On this airboat a crossbar behind the propeller guard carries the rudders' upper pivots. Your part ties the crossbar to the guard's rear hoop; there is one on each side, so 12,000 a year.

Datum: the joint centre on the crossbar, a 4 mm steel rod that runs level across the boat. The joint centre on the hoop lies 17.0 mm forward, 16.4 mm inboard and 58.6 mm up. The hoop is 3 mm steel rod in an upright plane across the boat, and at that point it falls outboard at 10° to the level. The guard is a welded frame, built in a jig.

The rudders push the crossbar sideways with up to 7 N, either way. Lower ties help, but assume that these two carry it alone. It works outdoors, in spray.

The joint centres are 63.1 mm apart. With the two rods' radii taken off along the slant, a straight bar of 59.4 mm fits between them.

It is 2.5 mm S355 rod, which welds to its neighbours without special care. Bare, it would rust in the spray, so the whole guard is painted after welding. If each strut takes 3.5 N sideways and is fixed at both ends, the moment is 3.5 x 59.4 / 2 = 104 N mm. On a section modulus of 1.53 mm³ that is 68 MPa, far below yield.

The bar meets both rods aslant, so a square cut would leave a wedge-shaped gap for the weld to fill. The ends are sawn at 15° for the crossbar and 25° for the hoop, leaning the same way in one plane. Because both cuts share that plane, the bar has no hand, and one part serves both sides.

The model, in CadQuery:

```python
"""Upper strut. z runs along the bar toward the hoop; the origin is the middle of the crossbar end's cut, 2.1 mm up the slant from the joint centre."""

from math import radians, tan
import cadquery as cq

BAR_D = 2.5
length, (first, last) = 59.4, (15, 25)  # between the middles of the cuts; mitres at the crossbar and at the hoop

rise_first = BAR_D * tan(radians(first))
rise_last = BAR_D * tan(radians(last))

bar = (
    cq.Workplane("XY")
    .workplane(offset=-BAR_D)
    .circle(BAR_D / 2)
    .extrude(length + 2 * BAR_D)
)
mitred = (
    cq.Workplane("XZ")
    .polyline(
        [
            (-BAR_D, -rise_first),
            (BAR_D, rise_first),
            (BAR_D, length + rise_last),
            (-BAR_D, length - rise_last),
        ]
    )
    .close()
    .extrude(BAR_D, both=True)
)

result = bar.intersect(mitred)
```
